Each drawer of a chest has two of these walls, left and right, and we build 3,000 drawers a year, so 6,000 walls.

Measure from the front end of the wall's outer face, at the height of the handle. A ball slide lies on the outer face at that height. Its three holes are 34, 162 and 290 mm back, for 4 x 10 screws that pass 1.2 mm of steel. The drawer is 324 mm long. Its front and back boards are 9 mm thick and reach to within 6 mm of the outer face. Its bottom is a 6 mm sheet, with its underside 110 mm below the handle, that reaches to within 8.5 mm of the outer face.

The opening in the case extends 154 mm above and below the handle. Folded linen is stacked 200 mm high. Half of a 138 N drawer hangs on each wall, and a 30 N pull passes from the front board into both.

Flat, stable and easy to groove, MDF suits a wall that runs between close-set slides. I take 12 mm sheet, 324 x 240 mm, coated dark except where it is glued. Above the drawer's bottom that leaves 224 mm for linen.

Rebates at both ends, 9 mm long and 6 mm deep, take the front and back boards, so a pull on the handle loads a glued corner with two faces. A groove 6.2 mm wide and 4 mm deep holds the bottom sheet, with 10 mm of wall below it. It runs straight through, which suits a saw or router.

The slide's pilots are 2.8 mm wide and 9.3 mm deep from outside. They stop 2.7 mm short of the inner face, so no screw can catch the linen.

Rebates and pilots are symmetrical end to end. One part therefore serves left and right, with one jig. All the routing is on one face.

The model, in CadQuery:

```python
"""Box side, lying flat: x runs along it from its middle, y is the height above the handle, and the inner face is on z = 0."""

import cadquery as cq

FIT = 0.2  # play in a glued groove
SLIDE_SCREW = dict(d=4, length=16, head=7.5, head_h=1.8, pilot=2.8)  # low pan head, slide to case
BOX_SCREW = {**SLIDE_SCREW, "length": 10}  # slide to drawer
TIP_ROOM = 0.5  # under a screw's point
SLIDE_T = 1.2
BOX_HOLES = (-128, 0, 128)  # from the middle of the box side
BOX_L, BOX_H, SIDE_T, END_T = 324, 240, 12, 9
LAP, DADO = 6, 4  # depth of the corner rebates and of the bottom's groove
FLOOR_T, FLOOR_Z = 6, 13 - BOX_H / 2  # box bottom


def pilot(screw, grip):
    """Diameter and depth of the pilot hole for a screw that first passes so much."""
    return screw["pilot"], screw["length"] - grip + TIP_ROOM


BOX_PILOT = pilot(BOX_SCREW, SLIDE_T)


def box_wall(length, thickness):
    groove = (
        cq.Workplane("XY")
        .center(0, FLOOR_Z + FIT / 2)
        .rect(length, FLOOR_T + FIT)
        .extrude(-DADO)
    )
    return cq.Workplane("XY").rect(length, BOX_H).extrude(-thickness).cut(groove)


rebates = (
    cq.Workplane("XY")
    .pushPoints([(-BOX_L / 2, 0), (BOX_L / 2, 0)])
    .rect(2 * END_T, BOX_H)
    .extrude(-LAP)
)

wall = (
    box_wall(BOX_L, SIDE_T)
    .cut(rebates)
    .faces("<Z")
    .workplane(origin=(0, 0, 0))
    .pushPoints([(x, 0) for x in BOX_HOLES])
    .hole(*BOX_PILOT)
)

result = wall
```
